The sprocket shaft of a tracked robot runs in two ball bearings. Something must keep their inner rings apart on the shaft.

- The shaft is 40 mm across at both bearings and turns at up to 120 rpm.
- The bearings are 40 × 80 × 18 mm. Their inner rings are about 52.8 mm across on the outside.
- The outer rings sit against both sides of a fixed land, 18 mm wide with a 72 mm bore. The inner rings must stand the same distance apart.
- Side thrust from the track: up to 1.7 kN.
- The space is closed by a shaft seal.
- Two per robot, 400 a year.

A plain sleeve does this, 18 mm long to match the land between the outer rings. A difference in length would turn into play or preload in the bearings, so the two end faces are what matters. Turning gives them parallel to each other and square to the bore.

The bore is 40.2 mm, which slides over the 40 mm shaft without needing a fit. The outside is 49 mm: it bears on the inner rings, which reach 52.8 mm, and stays well inside the stationary 72 mm land.

I use 304 stainless, so the sleeve needs no plating that would alter its length. Allowing for its chamfers and the bearings' 1.1 mm corner radii, about 440 mm² of each face touches, and 1.7 kN presses it with 3.9 MPa.

CAD program (FreeCAD, mm):

```python
"""Shaft spacer."""

import FreeCAD as App
import Part
from FreeCAD import Vector

bore = 40.2
outside = 49
length = 18
edge = 0.3

piece = Part.makeCylinder(outside / 2, length).cut(Part.makeCylinder(bore / 2, length))
rims = [e for e in piece.Edges if isinstance(e.Curve, Part.Circle)]
piece = piece.makeChamfer(edge, rims)

result = piece
Part.show(result)
```
